Two aluminium covers, side by side, close the top of a small robot that works in dusty lofts, and one gasket has to seal both. It lies in a pocket 149.4 × 152.4 mm with 2 mm corners. Measured from the pocket's middle, the seat is 4.2 mm wide along both sides, 8.7 mm wide at the ends, and has an 8 mm bar along x −25 under the covers' seam. Six threaded inserts, 4 mm across, stand 1.9 mm out of the seat and stop the covers; they are at x −50, −20 and 70, y ±71.5. The narrower cover is 49.3 mm wide and 3 mm thick and is held only at its two ends, 143 mm apart, so the gasket mustn't bend it much. It's opened at every battery change. We need 50 a year.

The narrow cover sets the stiffness. I choose soft, self-adhesive closed-cell sponge, 3 mm thick, which the inserts let down to 1.9 mm, a squeeze of 37%. The strips along the sides are 3 mm wide, and the one under the seam is 6 mm, 3 for each cover.

At roughly 50 kPa the narrow cover then carries 6 × 0.05 = 0.3 N/mm. Over 143 mm, 3 mm aluminium bows about 0.2 mm, so some 30% of squeeze is left at mid-length. The ends can be 8.5 mm wide, because the screws are right there.

It's one frame of 149 × 152 mm, cut by laser with no tool to pay for, so there are no joints to leak. Six 4.4 mm holes drop over the inserts and place it while the adhesive takes.

The model, in CadQuery:

```python
"""Lid gasket. Self-adhesive soft sponge, 35 kPa at 25% (ASTM D1056 2A1)."""

import cadquery as cq

HULL = 158
HALF = HULL / 2
INSERT_D = 4
END_BEAM = 11.5
LID_X = 74.5
LID_Y = 76
SEAM_X = -25
LID_CORNER = 2
GASKET_T = 3
GASKET_W = 3
LID_SCREW_Y, HATCH_SCREW_X = 71.5, -50
LID_SCREWS = [(x, s * LID_SCREW_Y) for x in (-20, 70) for s in (-1, 1)]
HATCH_SCREWS = [(HATCH_SCREW_X, s * LID_SCREW_Y) for s in (-1, 1)]


def plate(w, h, radius, x=0):
    """A gasket-thick plate with rounded corners, standing on z = 0."""
    return (
        cq.Workplane("XY", origin=(x, 0, 0))
        .rect(w, h)
        .extrude(GASKET_T)
        .edges("|Z")
        .fillet(radius)
    )


gasket = plate(2 * LID_X, 2 * LID_Y, LID_CORNER)
for side in (-1, 1):
    x0, x1 = SEAM_X + side * GASKET_W, side * (LID_X - GASKET_W)
    gasket = gasket.cut(plate(abs(x1 - x0), 2 * (HALF - END_BEAM), 1, (x0 + x1) / 2))

screw_holes = (
    cq.Workplane("XY")
    .pushPoints(LID_SCREWS + HATCH_SCREWS)
    .circle((INSERT_D + 0.4) / 2)
    .extrude(GASKET_T)
)

result = gasket.cut(screw_holes)
```
